Design the underside of a quadcopter, 50,000 a year, for dry weather. In mm, x is left of centre, y aft, z above ground. It meets the frame's rim at z 25.2, 57 wide at the waist and 88 at the hips. Screws enter bosses ending at z 22, at (±22, −38), (±23.7, 31) and (±33.5, 65.8); a driver must also pass at (±24.6, 0.5) and (±24.6, 63). Two rear arms, open at 33° behind square, fold 113° forward on 3 mm pins at (±36, 54), knurled to 3.2. Their roots, radius 7.9, lie at z 16, with 10 mm barrels reaching 3 lower. A cam inside each, with three 35° grooves clear to radius 3.1, presses down with up to 38 N. Stops must take 2 N m. A camera looks down at (0, 32) through 7.4 mm, between 4.6 mm lamps at x ±10. A microSD card enters the left flank at y −18.5, z 22. Rubber feet 2.2 high stand at (±13, 64). A processor above sheds 1.5 W.

This cover is also the lower half of two hinges, so I mould it in PC-ABS, which stands knocks better than plain ABS. Walls are 1.2 mm, and the parts that need accuracy all open toward the rim.

Each pin is pressed into a socket with a collar 12.8 mm outside, which guides the arm's barrel with 0.15 mm of play. Three ridges, 0.7 mm high with 35° flanks, match the cam. Pads 2.2 mm thick catch the arm's flank open and folded. A pad that thin would bend alone, so a 3 mm web ties each to its socket, and a 1.6 mm strut ties the open one to a screw well.

The screws sit in deep wells, so short ones reach the frame. Four more wells run right through for the driver. The card's notch flares outward to guide the card. Forty-three slots, 1.6 mm wide, open about 730 mm² for cooling. Hollow cones carry the rubber feet down to the ground.

The part in FreeCAD (millimetres):

```python
"""Belly cover."""

import math

import FreeCAD as App
import Part
from FreeCAD import Vector

WALL = 1.2
DRAFT = 0.7
SLOPE = math.tan(math.radians(DRAFT))
SHUT_OFF = 3  # the lean of an edge along which the mould's halves shut on each other
LEAN = math.tan(math.radians(SHUT_OFF))
CORNER_R, ROOT_R = WALL / 2, WALL / 4  # inside corners: between walls, and at the roots of ribs and bosses
CLEAR_D = 1.9
WELL_D, WELL_BORE = 6.4, 4.1  # sunk seat of a screw's head
SIDES = (1, -1)
BELLY_Z = 10.7
SPLIT_Z = 25.2
RIM_Z = 56.8
HALF_W = 28.7
BULKHEAD_Y = -54
HIP_Y = 36
HIP_PLAN = [(43.9, 45.5, 3), (43.2, 66.5, 4), (25.5, 73.7, 6)]
WAIST_W = HALF_W - SLOPE * (RIM_Z - SPLIT_Z)
BELLY_PLAN = [(WAIST_W, BULKHEAD_Y + 0.4, 5), (WAIST_W, HIP_Y + 1.5, 2), *HIP_PLAN]
UNDER_Z = 22
SHELL_SCREWS = [(s * x, y) for x, y in ((24.6, 0.5), (24.6, 63)) for s in SIDES]
BELLY_SCREWS = [(s * x, y) for x, y in ((22, -38), (23.7, 31), (33.5, 65.8)) for s in SIDES]
FEET = [(s * 13, 64) for s in SIDES]
FOOT_D = 9.5
PAD_H = 2.2
FLOW_AT, LAMPS = (0, 32), [(s * 10, 32) for s in SIDES]
CARD_Y = -18.5
CARD_W = 11.6
CARD_FUNNEL = 0.6


class REAR:
    hinge = (36, 54, 16)
    heading = 33  # of the left arm, open
    half = 4.2  # half the beam's width
    drum = 7.9  # radius of the root
    flare = 18  # of the flanks, from the root to the beam
    stop = 9.3  # how far along a flank its stop reaches
    seat = -2.2  # underside of the motor seat


LENS_D = 4.6
FOLD = 113
PIN_Z = -4.3
PIN_HEAD_D = 5
PIN_PLAY = 0.15
KNURL_D = 3.2
KNURL_BITE = 0.1
BARREL_D = 10
BARREL_Z = -3
COLLAR_D = 12.8
COLLAR_Z = -0.3
LEAD_IN = 0.3
SOCKET_D = 6.1
RIDGE_W, RIDGE_H, RIDGE_R, RIDGE_FLANK, CAM_SEAT = 2.6, 0.7, 2.9, 35, -1
CAM_BIAS = 6  # open, the cam stands further up a flank than its 2.6 degrees of lash, and presses the arm to its stop; folded, it sits in the next notch
STOP_L, STOP_T, STOP_H, STOP_WEB = 4.5, 2.2, 6, 3
STRUT_T = 1.6
REAR_STRUT = ((39, 64.3), (36, 65.2))

ORIGIN, Y_AXIS, Z_AXIS = Vector(0, 0, 0), Vector(0, 1, 0), Vector(0, 0, 1)


def rounded(corners, z, inset=0.0):
    """A wire at z from anticlockwise corners (x, y, radius), moved in by inset."""
    points, bends = [Vector(c[0], c[1], z) for c in corners], []
    for k, here in enumerate(points):
        u = (here - points[k - 1]).normalize()
        v = (points[(k + 1) % len(points)] - here).normalize()
        turn = math.atan2(u.cross(v).z, u.dot(v))
        inward = Vector(-u.y - v.y, u.x + v.x, 0)
        tip = here + inward * (inset / (1 + u.dot(v)))
        radius = max(corners[k][2] - inset * math.copysign(1, turn), 0.5) if corners[k][2] else 0
        run, sag = radius * math.tan(abs(turn) / 2), radius * (1 / math.cos(turn / 2) - 1)
        middle = tip + inward * (math.copysign(sag, turn) / inward.Length)
        bends.append((tip - u * run, middle, tip + v * run))
    edges = []
    for k, (start, middle, end) in enumerate(bends):
        before = bends[k - 1][2]
        if (start - before).Length > 1e-6:
            edges.append(Part.LineSegment(before, start).toShape())
        if (end - start).Length > 1e-6:
            edges.append(Part.Arc(start, middle, end).toShape())
    return Part.Wire(edges)


def both(half):
    """A half outline on +x and its mirror image."""
    return [*half, *((-x, y, r) for x, y, r in reversed(half) if x)]


def along(half):
    """A half outline on -y and its mirror image."""
    return [*half, *((x, -y, r) for x, y, r in reversed(half) if y)]


def oblong(x0, x1, y0, y1, radius=0.0):
    (x0, x1), (y0, y1) = sorted((x0, x1)), sorted((y0, y1))
    return [(x0, y0, radius), (x1, y0, radius), (x1, y1, radius), (x0, y1, radius)]


def polar(radius, angle):
    return radius * math.cos(math.radians(angle)), radius * math.sin(math.radians(angle))


def drafted(corners, z0, z1, inset=0.0, draft=DRAFT):
    """A prism on an outline at z0 that narrows toward z1."""
    end = inset + abs(z1 - z0) * math.tan(math.radians(draft))
    return Part.makeLoft([rounded(corners, z0, inset), rounded(corners, z1, end)], True, draft > 0)


def post(x, y, z0, z1, d, draft=DRAFT):
    """A round post, d across at z0, that narrows toward z1; a negative draft widens it."""
    height, foot, way = abs(z1 - z0), Vector(x, y, z0), Vector(0, 0, math.copysign(1, z1 - z0))
    if not draft:
        return Part.makeCylinder(d / 2, height, foot, way)
    return Part.makeCone(d / 2, d / 2 - height * math.tan(math.radians(draft)), height, foot, way)


def hole(x, y, z0, z1, d):
    return post(x, y, z0, z1, d, 0)


def across(points, run):
    """A profile run through to both sides."""
    face = Part.Face(Part.makePolygon([*points, points[0]]))
    return face.translated(run * -1).extrude(run * 2)


def slot(x, y, length, width):
    """An upright slot through the floor."""
    r, h, z = width / 2, (length - width) / 2, BELLY_Z
    a, b = Vector(x + r, y - h, z), Vector(x + r, y + h, z)
    c, d = Vector(x - r, y + h, z), Vector(x - r, y - h, z)
    wire = Part.Wire([
        Part.LineSegment(a, b).toShape(),
        Part.Arc(b, Vector(x, y + h + r, z), c).toShape(),
        Part.LineSegment(c, d).toShape(),
        Part.Arc(d, Vector(x, y - h - r, z), a).toShape(),
    ])
    return Part.Face(wire).extrude(Vector(0, 0, WALL))


def middle_of(edge):
    return edge.valueAt((edge.FirstParameter + edge.LastParameter) / 2)


def creases(part):
    """The edges of a piece at which two faces meet in an inside corner."""
    solid, found = part.Solids[0], []
    for edge in part.Edges:
        if edge.Degenerated:
            continue
        faces = part.ancestorsOfType(edge, Part.Face)
        if len(faces) != 2:
            continue
        at = middle_of(edge)
        one, other = (f.normalAt(*f.Surface.parameter(at)) for f in faces)
        if one.cross(other).Length < 0.3:
            continue
        # of the four wedges between the two faces, an inside corner fills three
        around = [at + (one * i + other * j) * 0.01 for i in SIDES for j in SIDES]
        if sum(solid.isInside(p, 1e-6, False) for p in around) == 3:
            found.append(edge)
    return found


def edges_below(part, z):
    return [e for e in part.Edges if max(v.Z for v in e.Vertexes) < z]


def at_hinge(shapes, arm):
    """Features drawn for an arm that folds anticlockwise, at the left and the right hinge."""
    x, y, z = arm.hinge
    placed = []
    for s in SIDES:
        heading = arm.heading if s > 0 else 180 - arm.heading
        for shape in shapes:
            if s > 0:  # the left rear arm folds clockwise
                shape = Part.Compound([shape]).mirror(ORIGIN, Y_AXIS)
            placed.append(shape.rotated(ORIGIN, Z_AXIS, heading).translated(Vector(s * x, y, z)))
    return placed


def ridges(inner, outer, z):
    """Three radial ridges with sloping flanks."""
    foot, crest = (RIDGE_W / 2 - h / math.tan(math.radians(RIDGE_FLANK)) for h in (-0.2, RIDGE_H))
    profile = [(-foot, z - 0.2), (foot, z - 0.2), (crest, z + RIDGE_H), (-crest, z + RIDGE_H)]
    ridge = across([Vector((inner + outer) / 2, y, h) for y, h in profile], Vector((outer - inner) / 2, 0, 0))
    return [ridge.rotated(ORIGIN, Z_AXIS, 120 * k) for k in range(3)]


def lower_socket():
    """Under an arm's root: the pin's seat, the detent ridges and the collar in which the barrel turns."""
    floor = BARREL_Z - 0.5
    bore = BARREL_D + PIN_PLAY + 2 * SLOPE * (COLLAR_Z - BARREL_Z)
    socket = post(0, 0, PIN_Z - 0.3, COLLAR_Z, COLLAR_D)
    socket = socket.cut([post(0, 0, COLLAR_Z, floor, bore), post(0, 0, COLLAR_Z, COLLAR_Z - 1, bore + 2 * LEAD_IN, 45)])
    socket = socket.fuse(post(0, 0, PIN_Z - 0.3, CAM_SEAT, SOCKET_D)).removeSplitter()
    socket = socket.makeFillet(ROOT_R, creases(socket))
    limit = post(0, 0, CAM_SEAT - 0.3, 2, 2 * RIDGE_R + 0.1, 5)
    cam = [r.rotated(ORIGIN, Z_AXIS, -CAM_BIAS).common(limit) for r in ridges(1.2, RIDGE_R + 1, CAM_SEAT)]
    return socket.fuse(cam).removeSplitter()


def pin_hole():
    """Through a lower socket, with the seat of the pin's head."""
    return [hole(0, 0, PIN_Z, 2, KNURL_D - KNURL_BITE), post(0, 0, PIN_Z, PIN_Z + 0.3, KNURL_D + 0.4, 45), hole(0, 0, PIN_Z - 2, PIN_Z, PIN_HEAD_D + 0.2)]


def rib(start, end, thickness, z0, z1):
    run = Vector(*end, 0) - Vector(*start, 0)
    bar = drafted(oblong(0, run.Length, -thickness / 2, thickness / 2), z0, z1)
    return bar.rotated(ORIGIN, Z_AXIS, math.degrees(math.atan2(run.y, run.x))).translated(Vector(*start, 0))


def struts(ends, z0, z1):
    return [rib(*((s * x, y) for x, y in ends), STRUT_T, z0, z1) for s in SIDES]


def arm_stops(arm):
    """The pads that the root's flanks meet, open and folded, each tied to the lower socket by a web; for 20 N at the motor."""
    foot, start = PIN_Z - 0.3, arm.stop - STOP_L
    y = -arm.drum + SLOPE * (0.5 - arm.seat - foot)
    pad = drafted([(start, y - STOP_T, 0), (arm.stop + 2.7, y - STOP_T, 0), (arm.stop + 2.7, y - 0.9, 0), (arm.stop, y, 0), (start, y, 0)], foot, STOP_H)
    aim = (start + STOP_L / 2, y - STOP_T / 2)
    web = rib(polar(COLLAR_D / 2 - 0.8, math.degrees(math.atan2(aim[1], aim[0]))), aim, STOP_WEB, foot, COLLAR_Z - 0.1)
    stop = Part.Compound([pad.fuse(web)])
    return [stop.rotated(ORIGIN, Z_AXIS, arm.flare), stop.mirror(ORIGIN, Y_AXIS).rotated(ORIGIN, Z_AXIS, FOLD - arm.flare)]


def arm_slot(arm, z0, z1):
    """The room that an arm's root sweeps as it folds."""
    r, flank = arm.drum + 0.3, arm.half + 0.4
    turned = lambda x, y: (*polar(math.hypot(x, y), FOLD + math.degrees(math.atan2(y, x))), 0)
    fan = [(0, -r, 0), (13, -flank, 0), (34, -flank, 0), (*polar(60, FOLD / 2), 0), turned(34, flank), turned(13, flank), turned(0, r)]
    return [drafted(fan, z0, z1, draft=-SHUT_OFF), post(0, 0, z0, z1, 2 * r + 0.1, -DRAFT)]


def belly_skin(inset=0.0):
    skin = drafted(both(BELLY_PLAN), SPLIT_Z + inset, BELLY_Z + inset, inset)
    bow = [Vector(0, y + inset * 1.35, z) for y, z in ((-60, 0), (-32.9, 0), (-60, 29.7))]
    skin = skin.cut(across(bow, Vector(200, 0, 0)))  # sloping bow
    if not inset:
        skin = skin.makeFillet(1.2, edges_below(skin, SPLIT_Z - 0.5))
    return skin


def card_slot():
    """A notch that narrows from the skin to the card's holder, whose mouth lies just behind the wall."""
    inside, w = WAIST_W - WALL, CARD_W / 2
    plan = along([(inside - 2, -w, 0), (WAIST_W - CARD_FUNNEL, -w, 0), (WAIST_W + 2, -w - CARD_FUNNEL - 2, 0)])
    profile = [(inside - 2, UNDER_Z), (WAIST_W - CARD_FUNNEL, UNDER_Z), (WAIST_W + 2, UNDER_Z - CARD_FUNNEL - 2), (WAIST_W + 3, SPLIT_Z + 1), (inside - 2, SPLIT_Z + 1)]
    floor = across([Vector(x, 0, z) for x, z in profile], Vector(0, 200, 0))
    notch = drafted(plan, UNDER_Z - 3, SPLIT_Z + 1, 3 * LEAN, -SHUT_OFF)
    return notch.translated(Vector(0, CARD_Y, 0)).common(floor)


def make_belly_cover():
    floor = BELLY_Z + WALL
    room = belly_skin(WALL)
    room = room.makeFillet(CORNER_R, edges_below(room, SPLIT_Z))

    belly = belly_skin().fuse([post(x, y, PAD_H, BELLY_Z + 0.5, FOOT_D, -8) for x, y in FEET])
    belly = belly.cut(room)
    belly = belly.cut([post(x, y, PAD_H + WALL, floor + 0.1, FOOT_D - 2.1, -8) for x, y in FEET])
    belly = belly.cut(at_hinge(arm_slot(REAR, -0.3, 12), REAR))

    bosses = []
    for x, y in BELLY_SCREWS:
        tied = oblong(x - math.copysign(WELL_D / 2, x), math.copysign(WAIST_W - 0.7, x), y - WELL_D / 2, y + WELL_D / 2, 1.6)
        bosses.append(drafted(tied, floor - 0.3, UNDER_Z) if abs(y - HIP_Y) < 10 else post(x, y, floor - 0.3, UNDER_Z, WELL_D))
    for x, y in SHELL_SCREWS:  # a driver reaches the upper shell's screws through these
        tied = oblong(x - math.copysign(WELL_D / 2, x), math.copysign(WAIST_W - 0.3, x), y - WELL_D / 2, y + WELL_D / 2, 1.6)
        bosses.append(drafted(tied, floor - 0.3, SPLIT_Z - 0.3) if y < HIP_Y else post(x, y, floor - 0.3, SPLIT_Z - 0.3, WELL_D))
    for s in SIDES:
        for y in (8, 23.5):  # tongues that line it up with the frame
            bosses.append(drafted(oblong(s * 24.8, s * (WAIST_W - 0.6), y, y + 1.5), floor - 0.3, SPLIT_Z))
    belly = belly.fuse(bosses).removeSplitter()
    belly = belly.makeFillet(ROOT_R, [e for e in creases(belly) if abs(middle_of(e).x) < WAIST_W])

    belly = belly.fuse(at_hinge([lower_socket()], REAR)).removeSplitter()
    belly = belly.cut(at_hinge(pin_hole(), REAR))
    limit = belly_skin(0.2)
    belly = belly.fuse([stop.common(limit) for stop in at_hinge(arm_stops(REAR), REAR)]).removeSplitter()
    belly = belly.fuse(struts(REAR_STRUT, floor - 0.4, REAR.hinge[2] + STOP_H - 0.2)).removeSplitter()
    belly = belly.cut([bore for x, y in BELLY_SCREWS for bore in (post(x, y, BELLY_Z, UNDER_Z - WALL, WELL_BORE), hole(x, y, BELLY_Z, UNDER_Z, CLEAR_D))])
    belly = belly.cut([post(x, y, BELLY_Z, SPLIT_Z, WELL_BORE) for x, y in SHELL_SCREWS])
    belly = belly.fuse([drafted(oblong(s * 24.8, s * (WAIST_W - WALL - 0.05), y, y + 1.5), floor - 0.3, SPLIT_Z + 2) for s in SIDES for y in (8, 23.5)]).removeSplitter()
    belly = belly.cut(card_slot())

    vents = [slot(4.5 * (i - 4), -4 + 15 * (j - 1.5), 11, 1.6) for i in range(9) for j in range(4)]
    vents += [slot(4.5 * (i - 3), 49, 11, 1.6) for i in range(7)]
    vents.append(hole(*FLOW_AT, BELLY_Z, floor, 2 * 3.7))
    vents += [hole(x, y, BELLY_Z, floor, LENS_D + 0.1) for x, y in LAMPS]
    return belly.cut(vents).removeSplitter()


result = make_belly_cover()
Part.show(result)
```
